- A permanent pivot for three flat steel links at the handle end of a scissor lattice.
- Datum: the underside of the stack. The links are 3.5 mm thick each, 10.5 mm together, with 7.2 mm holes.
- They swing about 120 degrees against one another at every stroke and must stay free.
- The joint moves inside a handle pocket that is 14 mm high at its tightest; the pivot must pass between its walls.
- Load: up to 1.8 kN across the pin when a hard push ends on the closed stop, from the middle link to the outer two.
- It is never taken apart. Grease, some damp.
- One in each tool, 30,000 a year.

The pocket decides this joint. The links take 10.5 mm of its 14 mm, which leaves no room for a nut or a normal bolt head. A rivet needs only two thin heads, and the joint never has to open.

The shank is 7 mm, for 0.2 mm of play in the holes, and 10.9 mm long between heads, so the links keep 0.4 mm to turn. Both heads are 1.4 mm thick. That makes 13.7 mm overall once set, 0.3 mm under the pocket's height. The formed head is 10 mm across and the set one 9.5 mm, enough to cover the holes.

Strength is ample: 1,800 N over two shear planes of 38.5 mm² is 23 MPa. The material is chosen for forming, so it is 23MnB4 bolt steel, cold headed, blackened and set in place. The edges of the formed head and of the tail's end are rounded by 0.4 mm.

The program draws the blank, before it is set. A plain 7 mm shank would swell in the holes and draw the links tight as it is set, and the 0.4 mm would be lost. So the 7 mm shank ends in a shoulder 10.9 mm from the formed head, with a tail beyond it of 5.5 mm diameter, 4.2 mm long, which holds the metal for the set head. Orbital riveting then forms the tail down onto the shoulder, and the links stay free.

CAD program (CadQuery, mm):

```python
"""Rivet, drawn as the blank before it is set."""

import cadquery as cq

SHOULDER_D, PLAY = 7, 0.1  # the rivet's shank, and the play on each side; the pivot is greased
RIVET_HEAD_D = 10
RIVET_HEAD_H = 1.4
RIVET_SET_D = 9.5  # the head that is formed from the tail, as thick as the other
RIVET_TAIL_D = 5.5  # the step from shank to tail is the set head's seat, and keeps the links free
RIVET_TAIL_L = RIVET_HEAD_H * (RIVET_SET_D / RIVET_TAIL_D) ** 2  # as much metal as the set head
LINK_T = 3.5
LINK_Z = LINK_T / 2 + 2 * PLAY  # from the middle of the stack to the underside of the upper link
LINK_GRIP = 2 * (LINK_Z + LINK_T)

r, tail, top = SHOULDER_D / 2, RIVET_TAIL_D / 2, LINK_GRIP + RIVET_TAIL_L
rivet = (
    cq.Workplane("XZ")
    .polyline([
        (0, -RIVET_HEAD_H),
        (RIVET_HEAD_D / 2, -RIVET_HEAD_H),
        (RIVET_HEAD_D / 2, 0),
        (r, 0),
        (r, LINK_GRIP),
        (tail, LINK_GRIP),
        (tail, top),
        (0, top),
    ])
    .close()
    .revolve(360, (0, 0, 0), (0, 1, 0))
    .faces("<Z or >Z")
    .edges()
    .fillet(0.4)
)

result = rivet
```
